A rotary table's motor block must slide and swing slightly to set its worm. Design the fixed seat it moves on. Datum: table axis and bench, in mm.

- Base: round, radius 62.5, 35 high, with a level seat at z 11 cut into it from x 27.5 and y 16.5 outward, its inner corner rounded to 13. M4 threads at (50, 29.5), (34.5, 31), (34.5, 41); 4 mm dowel at radius 56.5, 42°; M5 side thread at y 8, z 10.
- Motor block: rests at z 44.5 from y 30.8 outward, its body starting at y 56.8. Two M4 bolts at x 63.5, y 39.3 and 52.3; 4 mm pivot dowel midway.
- Worm housing: along y at x 42.6, z 30; 21 diameter, 25 from y 47; withdraws 2.7 outward.
- Adjusting screw: reached from outside at y 0, z 30.
- Switch bracket: on face x 71.4, M3 at y 12 and 20, z 50.
- The turning top has radius 62.5. A wider plate turns with it, its underside at z 60.2.

Worm thrust is 740 N along y. 300 a year.

One milled piece of 6061-T6 joins three levels: a foot on the base, a wall outside the rim and a ledge for the block. It is anodised.

The inner face follows the base's rim, and the side screw pulls it tight there. The rim therefore fixes its position, and the dowel need only stop it turning. Its hole in the foot is a slot, 1.5 mm long between centres and pointing at the axis, so the two never fight.

The foot is 8 mm thick, its top at z 19, which passes 0.5 mm under the worm housing. From y 46 a deeper pocket at 16.5 clears the larger end by 1 mm. The channel's outer wall at x 59.5 leaves room for the withdrawal and still keeps 11.9 mm of metal under the clamp bolts.

Above the foot the wall is cut to radius 63, half a millimetre outside the turning top. A 5.5 mm hole lets a key through to the adjusting screw.

CAD program (CadQuery, mm):

```python
"""Block saddle. About the table's axis, whose base it hugs."""

import math
import cadquery as cq

def polar(radius, angles):
    return [(radius * math.cos(math.radians(a)), radius * math.sin(math.radians(a))) for a in angles]


class Thread:
    def __init__(self, d, pitch, core, clear):
        self.d = d
        self.pitch = pitch
        self.core = core
        self.clear = clear


M3 = Thread(3, 0.5, 2.5, 3.4)
M4 = Thread(4, 0.7, 3.3, 4.5)
M5 = Thread(5, 0.8, 4.2, 5.5)
M5_FINE = Thread(5, 0.5, 4.5, 5.5)
COUNTERBORE = {M4: 7.6, M5: 9.2}
M3_TAP = 6.2  # depth of the usual blind threads
POINT_ANGLE = 118
DOWEL = (4, 10)  # ISO 8734: diameter, length
DOWEL_PRESS = 0.02  # its seat is reamed this much under size
DOWEL_SLOT_W = DOWEL[0] + 0.04
REAMED = 0.2  # the drill before a reamer is this much smaller, and goes 1 deeper
TABLE_D = 125
TABLE_R = TABLE_D / 2
SWEEP_R = TABLE_R + 0.5  # fixed pieces keep outside this
TEETH = 72
MODULE = 1
WORM_PITCH_D = 13
LEAD_ANGLE = math.degrees(math.asin(MODULE / WORM_PITCH_D))
WORM_LEAD = math.pi * MODULE / math.cos(math.radians(LEAD_ANGLE))
WHEEL_PITCH_D = TEETH * WORM_LEAD / math.pi
WORM_X = (WHEEL_PITCH_D + WORM_PITCH_D) / 2
WORM_Z = 30
NOTCH_X = 27.5  # seat of the saddle's foot
NOTCH_Z = 11
FOOT_SCREWS = [(50, 29.5), (34.5, 31), (34.5, 41)]
FOOT_DOWEL_ANGLE = 42
FOOT_DOWEL = polar(56.5, (FOOT_DOWEL_ANGLE,))[0]  # the base's rim centres the saddle, and this clocks it
HUG_SCREW = (8, 10)  # y, z: it draws the saddle against the rim
MESH_SCREW = (0, WORM_Z)  # y, z: right behind the mesh, it sets the backlash and takes the force that parts the teeth
MAGNET_Z = 50  # height of a magnet in the turning top's rim; the switch on its bracket is level with it
BLOCK_H = 56.9
BLOCK_Z = 1.5
BLOCK_OUT = 133.9 - TABLE_R
SADDLE_END = -6.5
JOINT_Y = 56.5  # where the saddle ends below the tongue
TONGUE_Y = 30.5
JOINT_GAP = 0.3  # the block swings within this as the mesh is set
TONGUE_Z = 44.5
FOOT_X = NOTCH_X + JOINT_GAP
FOOT_Y = 24
FOOT_TOP = 19
FOOT_R = 9
FOOT_SCREW_Z = 15
FOOT_SLOT_L = 1.5  # between its centres, toward the table's axis
HUG_SINK = 5.2
TOE_X = 31
CHANNEL_X = 59.5
CHANNEL_Y = 27
CHANNEL_R = 7.5
SUMP_Y = 46
SUMP_Z = 16.5
CLAMP_X = 63.5
CLAMP_Y = 45.8
CLAMP_PITCH = 13
CLAMP_BOLTS = [(CLAMP_X, CLAMP_Y + side * CLAMP_PITCH / 2) for side in (-1, 1)]
CLAMP_TAP = 10
PIVOT = (CLAMP_X, CLAMP_Y)  # a dowel in the saddle: the block slides into mesh along it to the end of a slot, and then swings on it
PIVOT_SUNK = 5.5
SWITCH_Z = MAGNET_Z
BRACKET_SCREWS = [(12, SWITCH_Z), (20, SWITCH_Z)]


def point_length(d):
    return d / 2 / math.tan(math.radians(POINT_ANGLE / 2))


def core_depth(thread, depth):
    """How deep the tap drill goes at full diameter."""
    return depth + 2 * thread.pitch


def blind_hole(d, depth, mouth=None):
    """What a drill takes out below z = 0; mouth is the diameter and depth of what a tap or reamer adds."""
    step = [(mouth[0] / 2, 0), (mouth[0] / 2, -mouth[1]), (d / 2, -mouth[1])] if mouth else [(d / 2, 0)]
    return (
        cq.Workplane("XZ")
        .polyline([(0, 0), *step, (d / 2, -depth), (0, -depth - point_length(d))])
        .close()
        .revolve(360, (0, 0, 0), (0, 1, 0))
        .val()
    )


def tapped_hole(thread, depth):
    return blind_hole(thread.core, core_depth(thread, depth), (thread.d, depth))


def dowel_hole(dowel, depth):
    return blind_hole(dowel[0] - REAMED, depth + 1, (dowel[0] - DOWEL_PRESS, depth))


def face_at(z):
    """A level face that looks up, with the piece's own x."""
    return cq.Workplane("XY", origin=(0, 0, z))


OUTER_SIDE = cq.Workplane("YZ", origin=(BLOCK_OUT, 0, 0))


def block(x, y, z, height):
    """From a low corner to the saddle's outer side and its joint."""
    return cq.Workplane("XY", origin=(x, y, z)).box(BLOCK_OUT - x, JOINT_Y - y, height, centered=False)


def channel(y, z):
    return (
        cq.Workplane("XY", origin=(CHANNEL_X - TABLE_R, y, z))
        .box(TABLE_R, TABLE_R, BLOCK_H, centered=False)
        .edges("|Z")
        .fillet(CHANNEL_R)
    )


rim = face_at(BLOCK_Z).circle(TABLE_R).extrude(BLOCK_H)

foot_slot = (
    face_at(NOTCH_Z)
    .pushPoints([FOOT_DOWEL])
    .slot2D(FOOT_SLOT_L + DOWEL_SLOT_W, DOWEL_SLOT_W, FOOT_DOWEL_ANGLE)
    .extrude(FOOT_TOP - NOTCH_Z)
)

foot = (
    block(FOOT_X, SADDLE_END, NOTCH_Z, FOOT_TOP - NOTCH_Z)
    .cut(rim)
    .union(block(FOOT_X, FOOT_Y, NOTCH_Z, FOOT_TOP - NOTCH_Z))
    .edges("|Z")
    .filter(lambda e: abs(e.Center().y - FOOT_Y) < 0.01 and e.Center().x < TABLE_R)
    .fillet(FOOT_R)
    .cut(foot_slot)
)

saddle = (
    block(TOE_X, SADDLE_END, BLOCK_Z, BLOCK_H)
    .cut(rim)
    .union(foot)
    .cut(face_at(FOOT_TOP).circle(SWEEP_R).extrude(BLOCK_H))
    .cut(channel(CHANNEL_Y, FOOT_TOP))
    .cut(channel(SUMP_Y, SUMP_Z))
    .cut(cq.Workplane("XY", origin=(0, TONGUE_Y, TONGUE_Z)).box(TABLE_D, TABLE_D, BLOCK_H, centered=False))
)

saddle = (
    saddle.copyWorkplane(face_at(FOOT_TOP))
    .pushPoints(FOOT_SCREWS)
    .cboreHole(M4.clear, COUNTERBORE[M4], FOOT_TOP - FOOT_SCREW_Z, FOOT_TOP - NOTCH_Z)
)

clamp_hole = tapped_hole(M4, CLAMP_TAP)
pivot_hole = dowel_hole(DOWEL, PIVOT_SUNK)
saddle = (
    saddle.copyWorkplane(face_at(TONGUE_Z))
    .pushPoints(CLAMP_BOLTS)
    .cutEach(lambda loc: clamp_hole.moved(loc), True)
    .pushPoints([PIVOT])
    .cutEach(lambda loc: pivot_hole.moved(loc), True)
)

bracket_hole = tapped_hole(M3, M3_TAP)
saddle = (
    saddle.copyWorkplane(OUTER_SIDE)
    .pushPoints([MESH_SCREW])
    .hole(M5_FINE.clear, BLOCK_OUT - WORM_X)
    .pushPoints([HUG_SCREW])
    .cboreHole(M5.clear, COUNTERBORE[M5], HUG_SINK, BLOCK_OUT - WORM_X)
    .pushPoints(BRACKET_SCREWS)
    .cutEach(lambda loc: bracket_hole.moved(loc), True)
)

result = saddle
```
